This covers a bent, shoe-worn sensor pod, keeping splashes off the electronics and feet off the cell.

Sizes are in mm from the short wing's underside: z up, x along the short wing, y towards the ankle. The base's floor lies at z=2.5, bends down from x=12.5 through a 30.5 radius to a 48° slope, and levels through a 3.5 radius at z=−29.5. A foam ring on it needs a 1.3 gap. Thread-forming 1.7 screws rise through seats at (−33.6,30.6,−24), (−35.4,−6,−26), (38.5,20,3.8), (41.6,−18,3.8) and (2.4,−26,3.4), reaching 4 beyond. A 4 mm O-ring seals the last. The first two have 3.3 locating sockets, 1.2 deep, the second lengthened along y. The base's spigots round the five screws are 5.4, 5.4, 4.8, 4.8 and 6 across; the first two rise 1.2 past their seats, which are the sockets' floors. Webbing 20 wide leaves both ends, round bars at x=−36.4 and x=48, and stays threaded when the cover comes off. The short bar's cheeks rise to z=4.8 beyond x=41.1, from y=−15 to y=22.6.

A lamp board, top z=13.5, stands on props at (12.5,−20.2), (29.4,−20.2), (14.2,13.1) and (29.6,13.1), under a 24x3.2 window at (23.5,0). The window's 26.2x5.4 flange is glued under a trim, 11.5 wide, that lies 0.7 deep in the cover from y=−17.4 over the ankle side down to z=10, with 1.5 pegs at (21,−14.8) and (26,−14.8). A 28x9.4 foam mask on the board needs a 1.5 gap. Fences reach z=14.35 at (6,−19.1) and (6,13.1). Loads: 150 N push, 700 N tread. Keep within 110x85x55. 2,000 yearly.

A cover that takes knocks and paint, at 2,000 a year, suits moulded PC-ABS with 2 mm walls and 2° of draft on the flanks.

The strap openings run down to the rim. They need no slides, and the cover lifts off with the webbing in place. Since these openings let water in, two bulkheads, 1.2 mm thick at the foot, shut the ends off from the electronics. Between them the wall thickens to 3.1 mm, to cover the foam's full width. A 1 mm lip hides the base's edge.

Bosses 3.6 mm across take the corner screws; the fifth, inside the seal, is 4.8 mm so that it can press an O-ring. Two end in 3.2 mm noses with 0.05 mm of play a side along x, which stop the cover sliding down the slope and easing the foam.

The crown is 2.5 mm thick on either side of the trim, and down to 1.3 mm under it, beside the window. After sinking 0.15 mm, it meets the fences and the propped board.

CAD program (CadQuery, mm):

```python
"""Shell."""

import math
import cadquery as cq

FAR = 80
DRAFT, RIB_DRAFT, PIN_DRAFT = 2, 0.75, 0.6
HEIGHT = 17
RIDGE_X, RIDGE_R, RIDGE_TURN, WING_R, WING_TURN = 6.7, 30, 34, 220, 15
WING_SLOPE, ARCH_R, FOOT_DROP, FOOT_R = 48, 28, 32, 6
LONG_TIP, LONG_YAW, SHORT_TIP = (-39.8, 10, -FOOT_DROP), -6, (50, 0, 0)
FLANKS = ((LONG_TIP, 180 + LONG_YAW, DRAFT), ((0, -33, 0), 239, DRAFT), ((0, -35.7, 0), 270, DRAFT), ((45.5, -20, 0), 322, DRAFT), (SHORT_TIP, 0, DRAFT))
BEVELS = (((-20, -15, 2.5), 200, 42.5), ((20, -25, 16), 275, 62), ((36.5, 0, HEIGHT), 0, 45))
REARS = (((0, 22, 0), 78, 13), ((0, 22.6, 0), 95, 26))
FLANK_RADII, BEVEL_RADII, REAR_R = (13, 28, 16, 20), (38, 19), 60
BAND_R, SHOULDER_R, TIP_RADII, HEEL_R = 4.5, 3, (2.5, 4), 5
WALL, FLOOR = 2, 2.5
LIP, RIM_R, PLAY = 1, 0.4, 0.1
FIT, WIDE_FIT = 0.15, 0.2  # room on each side between mouldings, up to 30 mm across and beyond
LEAD_IN = 0.3
EDGE_CHAMFER = 0.3  # the base's lead-in
BOSS_FLOOR, PILOT_FLOOR = 1.6, 1.4
BULKHEADS = (((-29.2, 45), (-29.2, -45)), ((38.1, -45), (38.1, 13.5), (33.8, 18), (33.8, 45)))
GASKET_W = 1.6
GASKET_GAP = 1.3
GASKET_INSET = LIP + WIDE_FIT + EDGE_CHAMFER
BULKHEAD_T, SKIRT = 1.2, GASKET_INSET + GASKET_W  # the bulkheads at their foot, and the wall between them, which covers the gasket's whole width
BOARD_SCREW_HEAD_D = 2.7
PILOT_D, WEB, WEB_L, SEAT = 1.4, 1.2, 7.2, 2
BOSS_DS, SPIGOT_DS = (3.6, 3.6, 3.6, 3.6, 4.8), (5.4, 5.4, 4.8, 4.8, 6)  # for each case screw
NOSE_D = 3.2
NOSE_LS = (1.2, 1.2, 0, 0, 0)
CASE_SCREWS = (((-33.6, 30.6, -26), 78), ((-35.4, -6, -28), 206), ((38.5, 20, 1.8), 95), ((41.6, -18, 1.8), 322), ((2.4, -26, 1.4), 250))
BAR_W = 3.2
BAR_H = 5
LONG_EYE = cq.Location(LONG_TIP, (0, 0, 1), LONG_YAW) * cq.Location((3.3, 1.5, BAR_H / 2))
SHORT_EYE = cq.Location(SHORT_TIP, (0, 0, 1), 180) * cq.Location((2, -3.8, BAR_H / 2))
EYES = ((LONG_EYE, 26.5, 3.1, 7.2, 1.5), (SHORT_EYE, 31.6, 3.6, 7.8, 3.5))
NOTCH_MARGIN = 0.6
CHEEKS = ((0, 2, WALL + WIDE_FIT), (3.5, 3, LIP + WIDE_FIT))
TRIM_X, TRIM_W, TRIM_FRONT, TRIM_FOOT, TRIM_RADII = 23.5, 11.5, -17.4, 10, (4.5, 2.5)
TRIM_SINK, PEG_D, PEG_SPAN, PEG_Y = 0.7, 1.5, 5, -14.8
WINDOW_L = 24
WINDOW_W = 3.2
WINDOW_FLANGE = 1.1
CEILING = HEIGHT - WALL
CROWN = 2.5  # the flat top is thicker where it spans the cell
MASK_W = 9.4
MASK_GAP = 1.5
LIGHT_T = 0.8
LIGHT_Z = CEILING - MASK_GAP - LIGHT_T
LIGHT_POSTS = ((12.5, -20.2), (29.4, -20.2))
LIGHT_RESTS = (14.2, 29.6)
LIGHT_REST_L = 3.4
CELL_W = 30
CELL_Y = -3
CELL_GAP = 0.5
BAY = CELL_W / 2 + CELL_GAP
FENCE_T = 1.2
PROP_GAP, PROP_RING_T = 0.15, 1


def facet(point, heading, lean, inset=0):
    h, up = math.radians(heading), math.radians(lean)
    normal = cq.Vector(math.cos(h) * math.cos(up), math.sin(h) * math.cos(up), math.sin(up))
    return cq.Plane(cq.Vector(point) - normal * inset, cq.Vector(-math.sin(h), math.cos(h), 0), normal)


def lying_on(body, *planes):
    return body.edges().filter(lambda e: all(abs(p.toLocalCoords(e.positionAt(t)).z) < 0.001 for p in planes for t in (0, 0.5, 1)))


def touches(edge, *shapes):
    points = [cq.Vertex.makeVertex(*edge.positionAt(t).toTuple()) for t in (0.3, 0.6)]
    return all(shape.distance(point) < 0.001 for shape in shapes for point in points)


def cut_off(body, plane):
    """What is left of a body behind a plane."""
    return body.cut(cq.Workplane(plane).rect(6 * FAR, 6 * FAR).extrude(4 * FAR))


def faceted(planes, radii):
    """What lies behind a row of facets, with the creases between them rounded."""
    block = cq.Workplane().box(2 * FAR, 2 * FAR, 1.2 * FAR)
    for plane in planes:
        block = cut_off(block, plane)
    for one, other, radius in zip(planes, planes[1:], radii):
        block = lying_on(block, one, other).fillet(radius)
    return block


def sides(inset):
    """What lies within the flanks, and what lies beyond the rear facets, both moved so far inward."""
    flanks, rears = ([facet(*row, inset) for row in rows] for rows in (FLANKS, REARS))
    return faceted(flanks, [r - inset for r in FLANK_RADII]), faceted([cq.Plane(p.origin, p.xDir, p.zDir * -1) for p in rears], [REAR_R + inset])


def skin(inset=0):
    """The pod's outer body, open-ended below, or the body that lies so far inside it."""
    flanks, bevels = ([facet(*row, inset) for row in rows] for rows in (FLANKS, BEVELS))
    flank, ankle = sides(inset)
    bevel = faceted(bevels, [r - inset for r in BEVEL_RADII])
    flank_shell, ankle_shell, bevel_shell = (part.shells().val() for part in (flank, ankle, bevel))

    nose = (
        flank.intersect(bevel)
        .edges()
        .filter(lambda e: e.positionAt(0.5).z > -FOOT_DROP and e.positionAt(0.5).y < FAR - 1)
        .filter(lambda e: touches(e, flank_shell, bevel_shell))
        .fillet(SHOULDER_R - inset)
    )
    sharp = faceted(flanks[:1], ()).cut(ankle)
    heel = lying_on(sharp, flanks[0]).filter(lambda e: touches(e, ankle_shell)).fillet(HEEL_R - inset)

    bottom, side = -FOOT_DROP - 8, FAR - 30
    start, end = math.radians(90 + RIDGE_TURN), math.radians(90 + RIDGE_TURN + WING_TURN)
    ridge_x = RIDGE_X + (RIDGE_R - inset) * math.cos(start)
    ridge_z = HEIGHT - RIDGE_R + (RIDGE_R - inset) * math.sin(start)
    wing_x = ridge_x + (WING_R - inset) * (math.cos(end) - math.cos(start))
    wing_z = ridge_z + (WING_R - inset) * (math.sin(end) - math.sin(start))
    body = (
        cq.Workplane("XZ", origin=(0, side, 0))
        .moveTo(FAR - 10, HEIGHT - inset)
        .lineTo(RIDGE_X, HEIGHT - inset)
        .tangentArcPoint((ridge_x, ridge_z), relative=False)
        .tangentArcPoint((wing_x, wing_z), relative=False)
        .lineTo(wing_x, bottom)
        .lineTo(FAR - 10, bottom)
        .close()
        .extrude(2 * side)
    )
    crown = cq.Compound.makeCompound(body.faces().filter(lambda f: f.normalAt().z > 0.5).vals())
    body = body.cut(ankle).edges().filter(lambda e: touches(e, ankle_shell, crown)).fillet(BAND_R - inset)
    for tip, radius in zip((flanks[0], flanks[-1]), TIP_RADII):
        body = (
            lying_on(cut_off(body, tip), tip)
            .filter(lambda e: e.positionAt(0.5).z > bottom + 1 and e.positionAt(0.5).y > 1 - side)
            .fillet(radius - inset)
        )
    return body.intersect(nose).cut(sharp.cut(heel))


def under(rise=0):
    """The room below the pod's underside, or below the surface that lies so far above it."""
    heel = -FOOT_DROP / math.tan(math.radians(WING_SLOPE))
    shift = rise * math.tan(math.radians(WING_SLOPE / 2))
    return (
        cq.Workplane("XZ", origin=(0, FAR, 0))
        .polyline([(FAR, rise), (-shift, rise), (heel - shift, rise - FOOT_DROP), (-FAR, rise - FOOT_DROP), (-FAR, -FAR), (FAR, -FAR)])
        .close()
        .extrude(2 * FAR)
        .edges(cq.selectors.NearestToPointSelector((-shift, 0, rise)))
        .fillet(ARCH_R + rise)
        .edges(cq.selectors.NearestToPointSelector((heel - shift, 0, rise - FOOT_DROP)))
        .fillet(FOOT_R - rise)
    )


def dry_room(grow, inset=None, taper=0):
    """What lies between the bulkheads' middle lines, grown by so much at their feet, and so far inside the flanks and the rear."""
    slope, feet = math.tan(math.radians(taper)), (-FOOT_DROP + FLOOR, FLOOR)
    outlines = []
    for z in (-FOOT_DROP - FLOOR, HEIGHT):
        points = [(x + side * slope * (z - foot), y, z) for line, side, foot in zip(BULKHEADS, (-1, 1), feet) for x, y in line]
        outlines += cq.Wire.makePolygon(points, close=True).offset2D(grow, "intersection")
    room = cq.Workplane(obj=cq.Solid.makeLoft(outlines, True))
    if inset:
        flank, ankle = sides(inset)
        room = room.intersect(flank).cut(ankle)
    return room


def notch(eye, length, width, height, radius):
    """The opening in the shell's end through which the strap leaves its bar."""
    half, lean = length / 2 + NOTCH_MARGIN, 2 * height * math.tan(math.radians(DRAFT))
    opening = (
        cq.Workplane("YZ", origin=(-BAR_W / 2 - width, 0, height - BAR_H / 2))
        .polyline([(-half, 0), (-half - lean, -2 * height), (half + lean, -2 * height), (half, 0)])
        .close()
        .extrude(2 * width + BAR_W)
        .edges("|X and >Z")
        .fillet(radius)
    )
    return cq.Workplane(obj=opening.val().moved(eye))


def trim_outline(grow=0):
    """The trim's outline: round at the toe end as seen from above, and at its foot as seen from the ankle."""
    width = TRIM_W + 2 * grow
    from_above = (
        cq.Workplane()
        .box(width, FAR, 2 * HEIGHT, centered=(True, False, False))
        .edges("|Z")
        .fillet(TRIM_RADII[0] + grow)
        .translate((TRIM_X, TRIM_FRONT - grow, 0))
    )
    from_ankle = (
        cq.Workplane()
        .box(width, FAR, HEIGHT, centered=(True, True, False))
        .edges("|Y")
        .fillet(TRIM_RADII[1] + grow)
        .translate((TRIM_X, 0, TRIM_FOOT - grow))
    )
    return from_above.intersect(from_ankle)


def widening(length, width, height, draft):
    """A block that widens with its draft from the XY plane to the given height."""
    spread = 2 * abs(height) * math.tan(math.radians(draft))
    return cq.Workplane().rect(length, width).workplane(offset=height).rect(length + spread, width + spread).loft().val()


def cheek(eye, length, width, reach, beyond, grow=0):
    """The block from which the slot and the cheeks at one strap bar are cut."""
    block = widening(BAR_W + width + reach + 2 * grow, length + 2 * (beyond + grow), -BAR_H / 2 - grow, DRAFT)
    return cq.Workplane(obj=block.moved(eye * cq.Location((reach / 2, 0, BAR_H / 2 - WIDE_FIT + grow))))


# thicker over the cell, with pads over the light board's posts and rests
pads = cq.Workplane(origin=(0, 0, LIGHT_Z + LIGHT_T + PROP_GAP))
crown = (
    cq.Workplane(origin=(0, 0, HEIGHT - CROWN))
    .polyline([point for line in BULKHEADS for point in line])
    .close()
    .extrude(CROWN)
    .union(pads.pushPoints(LIGHT_POSTS).circle(BOARD_SCREW_HEAD_D / 2 + LEAD_IN + PROP_RING_T).extrude(WALL, combine=False))
    .union(
        cq.Workplane(origin=(0, 0, LIGHT_Z + LIGHT_T + PROP_GAP))
        .pushPoints([(x, CELL_Y + BAY + 1.5 * FENCE_T) for x in LIGHT_RESTS])
        .rect(LIGHT_REST_L - FENCE_T, 3 * FENCE_T)
        .extrude(WALL)
    )
    .cut(cq.Workplane().pushPoints(LIGHT_POSTS).circle(BOARD_SCREW_HEAD_D / 2 + LEAD_IN).extrude(HEIGHT))
    .cut(cq.Workplane().center(TRIM_X, PEG_Y - PEG_D + FAR / 2).rect(MASK_W + 2 * WIDE_FIT, FAR).extrude(HEIGHT))
)

# with the bulkheads and the thicker skirt between them
bosses = dry_room(BULKHEAD_T / 2, taper=PIN_DRAFT).cut(dry_room(-BULKHEAD_T / 2, SKIRT, -PIN_DRAFT)).union(crown)
for ((x, y, z), heading), d in zip(CASE_SCREWS, BOSS_DS):
    height = HEIGHT - z
    boss = cq.Solid.makeCone(d / 2, d / 2 + height * math.tan(math.radians(RIB_DRAFT)), height, cq.Vector(x, y, z + SEAT))
    web = widening(WEB_L, WEB, height, RIB_DRAFT)
    web = web.moved(cq.Location((x, y, z + SEAT), (0, 0, 1), heading) * cq.Location((WEB_L / 2, 0, 0)))
    bosses = bosses.union(boss).union(web)
bosses = bosses.intersect(skin(BOSS_FLOOR))

# the rebate for the base and the gasket, and room for the spigots and the short bar's cheeks
pockets = under(FLOOR + GASKET_GAP)
for ((x, y, z), _), d, nose in zip(CASE_SCREWS, SPIGOT_DS, NOSE_LS):
    top = z + SEAT + (nose + WIDE_FIT if nose else 0)
    pockets = pockets.union(cq.Workplane(origin=(x, y, top)).circle(d / 2 + PLAY + WIDE_FIT).extrude(-HEIGHT))
pockets = pockets.union(cheek(*EYES[1][:3], *CHEEKS[1][:2], WIDE_FIT)).intersect(skin(LIP))

noses = [
    cq.Workplane(origin=(x, y, z + SEAT)).circle(NOSE_D / 2).extrude(2 * nose).edges("<Z").chamfer(WIDE_FIT)
    for ((x, y, z), _), nose in zip(CASE_SCREWS, NOSE_LS)
    if nose
]

pilots = cq.Workplane()
for (x, y, z), _ in CASE_SCREWS:
    seat = cq.Vector(x, y, z + SEAT)
    pilots = pilots.union(cq.Solid.makeCone(PILOT_D / 2, PILOT_D / 2 - HEIGHT * math.tan(math.radians(PIN_DRAFT)), HEIGHT, seat))
    pilots = pilots.union(cq.Solid.makeCone(PILOT_D / 2 + LEAD_IN, PILOT_D / 2 - LEAD_IN, 2 * LEAD_IN, seat))
pilots = pilots.intersect(skin(PILOT_FLOOR))

recess = trim_outline(FIT).cut(skin(TRIM_SINK))

outer, room = skin(), under()
outer_shell, room_shell = outer.shells().val(), room.shells().val()
shell = (
    outer.cut(room)
    .edges()
    .filter(lambda e: touches(e, room_shell, outer_shell))
    .fillet(RIM_R)
    .cut(skin(WALL))
    .union(bosses)
    .cut(pockets)
)
for nose in noses:
    shell = shell.union(nose)
for tool in (pilots, recess, *(notch(*eye) for eye in EYES)):
    shell = shell.cut(tool)

# the seats of the window and the trim's pegs
shell = shell.cut(
    cq.Workplane(origin=(TRIM_X, 0, CEILING))
    .slot2D(WINDOW_L + 2 * (WINDOW_FLANGE + WIDE_FIT), WINDOW_W + 2 * (WINDOW_FLANGE + WIDE_FIT), 90)
    .extrude(WALL)
).cut(
    cq.Workplane(origin=(TRIM_X, PEG_Y, CEILING))
    .pushPoints([(-PEG_SPAN / 2, 0), (PEG_SPAN / 2, 0)])
    .circle(PEG_D / 2 + FIT)
    .extrude(WALL)
)

result = shell
```
